People open a cupboard door by this pull, with finger and thumb and often with wet hands.

Datum: the door's front face, at the centre of a 4.5 mm hole that goes through the 22 mm pine upright. Beside it a turning catch sweeps past, and its tip comes within 24 mm of the hole's centre. A cornice above stands 30 mm out, and the pull should not reach beyond that. The other fittings on the front are polished brass, in a Victorian country style.

Allow for a straight pull of 300 N, the hardest we expect on the cupboard's front. Two on each cupboard makes 240 a year, too few for a mould or die.

At 240 a year I turn it from free-cutting brass bar and polish it, which matches the other fittings and needs no tooling of its own.

The head is 26 across, so the catch's tip passes 11 mm away. The whole knob stands 24 high, inside the cornice's 30. The head's rim begins about 18 mm off the door, which gives fingertips room behind it, and the neck narrows to 10 so that they can hook round. The top is slightly domed, and the head's edges and the neck's hollows have 3 mm radii, which an ordinary turning tool can follow.

A foot 18 across and 4 high spreads the screw's clamping, and any push, on the pine. A pull bears on the door's back instead, so a washer 12 across goes under the screw's head there. The foot also gives the lathe something to hold while the dome is turned.

An M4 thread, 10 deep, takes a screw from the door's back. At the neck this leaves 3 mm of brass all round, 66 mm², so 300 N makes under 5 MPa.

The model, in CadQuery:

```python
"""Knob."""

import math

import cadquery as cq

KNOB, KNOB_H = 26, 24
KNOB_FOOT, KNOB_FOOT_H, NECK, NECK_H, RIM_H, DOME, KNOB_R = 18, 4, 10, 12, 16, 3, 3
KNOB_TAP, KNOB_TAP_DEEP = 4, 10  # M4
DOME_R = ((KNOB / 2) ** 2 + DOME**2) / (2 * DOME)


def knob_outline():
    """Radius along x, height along y: a foot, a hollow neck and a bun head."""
    dome_mid = (KNOB / 4, KNOB_H - DOME_R + math.sqrt(DOME_R**2 - (KNOB / 4) ** 2))
    return (
        cq.Sketch()
        .segment((0, KNOB_H), (0, 0))
        .segment((KNOB_FOOT / 2, 0))
        .segment((KNOB_FOOT / 2, KNOB_FOOT_H))
        .segment((NECK / 2, KNOB_FOOT_H + (KNOB_FOOT - NECK) / 2))
        .segment((NECK / 2, NECK_H))
        .segment((KNOB / 2, RIM_H))
        .segment((KNOB / 2, KNOB_H - DOME))
        .arc((KNOB / 2, KNOB_H - DOME), dome_mid, (0, KNOB_H))
        .assemble()
        .vertices(cq.selectors.BoxSelector((1, KNOB_FOOT_H + 1, -1), (KNOB, KNOB_H, 1)))
        .fillet(KNOB_R)
        .reset()
    )


knob = (
    cq.Workplane("XZ")
    .placeSketch(knob_outline())
    .revolve(360, (0, 0, 0), (0, 1, 0))
    .cut(cq.Workplane("XY").circle(KNOB_TAP / 2).extrude(KNOB_TAP_DEEP))
)

result = knob
```
